Design the shaft of a 1 kW servo motor, 3,000 rpm at most. Positions run back from the mounting face; minus is ahead of it.
- Coupling: 22 h6 from -55 to -8; key 8 × 7 × 36, 4 deep in the shaft; M6 thread, 20 deep, in the end.
- Lip seal: runs on 28 mm, from -5.5 to 1.5.
- Front bearing: bore 30, from 5 to 21. It locates the shaft both ways; a 1.5 mm circlip fits ahead of it.
- Rotor core with end plates: bore 36, from 27 to 79. From 30 on, a tab 4.9 wide reaches in to radius 16.3, in line with the key.
- Rear bearing: bore 20, from 81 to 95, pushed forward with 115 N.
- Rear shield: the shaft passes through its 18 mm hole, from 97.1 to 100.5, without touching.
- Encoder hub: 1:10 taper, 8 mm at 113.5, from 103 back; drawn on by an M4 screw.

Loads: 490 N radial at -31.5, 98 N axial either way, 14.3 N m peak. Oil reaches the seal. 30,000 a year.

Every seat is round and on one axis, so the shaft is turned from C45 bar and its fits are ground. C45 can also be hardened where the seal runs.

The worst section is the keyway's end, 19.5 mm behind the load. Counting only the 18 mm that the keyway leaves, bending gives 490 × 19.5 / 573 = 17 MPa and torsion 14,300 / 1,145 = 12.5 MPa. Even with the keyway's notch effect that is low for C45.

A 39 mm collar from 21 to 27 serves two neighbours: the front bearing stops on one side, the rotor's end plate on the other. The circlip's groove is 28.6 mm across. From the collar the diameters fall to the rear, 36, 26, 20 and 17, so core, rear bearing and encoder all go on from that end.

The core seat has 0.08 mm of interference, the bearing seats 0.012. A 5 mm keyway, open to the rear, takes the core's tab. The output keyway is open at the tip.

The part in CadQuery (millimetres):

```python
"""Shaft."""

import math
import cadquery as cq

LEAD_IN = 0.5
SEAL_W = 7
SEAL_Z = -5.5
FRONT_BEARING, FRONT_BEARING_Z = (30, 62, 16), 5  # 6206: bore, outside, width
FRONT_HUB_Z = FRONT_BEARING_Z + FRONT_BEARING[2]
REAR_BEARING, REAR_BEARING_Z = (20, 47, 14), 81  # 6204
SHAFT_D, SHAFT_TIP, SHOULDER_Z, TRACK_D = 22, -55, -8, 28  # h6 end; the seal runs on the shoulder
KEYWAY_DEPTH = 4
KEYWAY_W, KEYWAY_L = 7.97, 43  # P9, so that the key sits tight
CORE_KEYWAY_W = 5
CORE_KEYWAY_DEPTH = 2
TIP_THREAD, TIP_SINK_D, TIP_CONE_D = 20, 11.5, 7.5  # M6 with a protected centre, DIN 332
CLIP_30, CLIP_PLAY = (28.6, 1.5, 3.5, 5), 0.1  # DIN 471: groove, thickness, back, lug
COLLAR_D, CORE_SEAT_D, REAR_SHOULDER_D, NECK_D = 39, 36, 26, 17
TAPER_Z, TAPER_L, TAPER_D, TAPER, TAIL_THREAD, TAIL_CONE_D = 101.5, 12, 8, 1 / 10, 9, 5  # encoder tail, small end; M4
BEARING_GRIP, CORE_GRIP = 0.012, 0.08  # interference on the diameter
STACK_Z = 30
STACK_L = 46
PLATE_T = 3


def lean(height, angle):
    return height * math.tan(math.radians(angle))


def turned(points):
    """A round piece, from the corners (r, z) of its half section."""
    return cq.Workplane("XZ").polyline(points).close().revolve(360, (0, 0, 0), (0, 1, 0))


def tapped(d, pitch, depth):
    """The room of a blind tapped hole, from z = 0 down: the thread, then the rest of the tap drill and its point."""
    r, end = (d - pitch) / 2, -depth - 1.6 * pitch
    return turned([(0, 0), (d / 2, 0), (d / 2, -depth), (r, -depth), (r, end), (0, end - lean(r, 20))])


CLIP_Z, PLATE_Z, CORE_END = FRONT_BEARING_Z - CLIP_30[1], STACK_Z - PLATE_T, STACK_Z + STACK_L + PLATE_T
CORE_KEYWAY_Z = STACK_Z - CORE_KEYWAY_W / 2
TAIL_Z, TIP_CONE_Z = TAPER_Z + TAPER_L, SHAFT_TIP + lean((TIP_SINK_D - TIP_CONE_D) / 2, 30)


def taper_r(z):
    return (TAPER_D + (TAIL_Z - z) * TAPER) / 2


def shaft_front():
    """Corners (r, z), or (r, z, fillet), from the tip to the collar."""
    end, track, journal = SHAFT_D / 2 - 0.003, TRACK_D / 2, (FRONT_BEARING[0] + BEARING_GRIP) / 2
    seal_end = SEAL_Z + SEAL_W + 0.1
    return [(end - LEAD_IN, SHAFT_TIP), (end, SHAFT_TIP + LEAD_IN), (end, SHOULDER_Z, 1.2), (track - LEAD_IN, SHOULDER_Z), (track, SHOULDER_Z + 1.2),
            (track, seal_end), (journal - 0.3, seal_end), (journal, seal_end + 0.3), (journal, FRONT_HUB_Z, 0.5), (COLLAR_D / 2, FRONT_HUB_Z)]


def shaft_rear():
    """Corners (r, z), or (r, z, fillet), from the tail to the collar."""
    seat, journal, journal_end = (CORE_SEAT_D + CORE_GRIP) / 2, (REAR_BEARING[0] + BEARING_GRIP) / 2, REAR_BEARING_Z + REAR_BEARING[2] + 1
    return [(taper_r(TAIL_Z) - 0.3, TAIL_Z), (taper_r(TAIL_Z - 0.3), TAIL_Z - 0.3), (taper_r(TAPER_Z), TAPER_Z, 0.5), (NECK_D / 2, TAPER_Z),
            (NECK_D / 2, journal_end, 0.5), (journal - LEAD_IN, journal_end), (journal, journal_end - LEAD_IN), (journal, REAR_BEARING_Z, 0.5),
            (REAR_SHOULDER_D / 2, REAR_BEARING_Z), (REAR_SHOULDER_D / 2, CORE_END + 1, 0.5), (seat - LEAD_IN, CORE_END + 1), (seat, CORE_END),
            (seat, PLATE_Z), (COLLAR_D / 2, PLATE_Z)]


sink, cone, tail_cone = TIP_SINK_D / 2, TIP_CONE_D / 2, TAIL_CONE_D / 2
corners = [(0, SHAFT_TIP), *shaft_front(), *shaft_rear()[::-1], (0, TAIL_Z)]
shaft = turned([corner[:2] for corner in corners])
for r, z, *fillet in corners:
    if fillet:
        shaft = (
            shaft.edges("%CIRCLE")
            .filter(lambda e: abs(e.radius() - r) < 1e-3 and abs(e.Center().z - z) < 1e-3)
            .fillet(fillet[0])
        )

clip_groove = (
    cq.Workplane("XY", origin=(0, 0, CLIP_Z - CLIP_PLAY))
    .circle(COLLAR_D / 2)
    .circle(CLIP_30[0] / 2)
    .extrude(FRONT_BEARING_Z - CLIP_Z + CLIP_PLAY)
)
keyway = (
    cq.Workplane("YZ", origin=(SHAFT_D / 2 - KEYWAY_DEPTH, 0, SHAFT_TIP))
    .slot2D(2 * KEYWAY_L, KEYWAY_W, 90)
    .extrude(KEYWAY_DEPTH)
)
core_keyway = (
    cq.Workplane("YZ", origin=(CORE_SEAT_D / 2 - CORE_KEYWAY_DEPTH, 0, CORE_END + 1))
    .slot2D(2 * (CORE_END + 1 - CORE_KEYWAY_Z), CORE_KEYWAY_W, 90)
    .extrude(2 * CORE_KEYWAY_DEPTH)
)

result = (
    shaft.cut(clip_groove)
    .cut(turned([(0, SHAFT_TIP), (sink, SHAFT_TIP), (cone, TIP_CONE_Z), (0, TIP_CONE_Z + lean(cone, 60))]))
    .cut(turned([(0, TAIL_Z), (tail_cone, TAIL_Z), (0, TAIL_Z - lean(tail_cone, 60))]))
    .cut(tapped(6, 1, TIP_THREAD).rotate((0, 0, 0), (1, 0, 0), 180).translate((0, 0, SHAFT_TIP)))
    .cut(tapped(4, 0.7, TAIL_THREAD).translate((0, 0, TAIL_Z)))
    .cut(keyway)
    .cut(core_keyway)
)
```
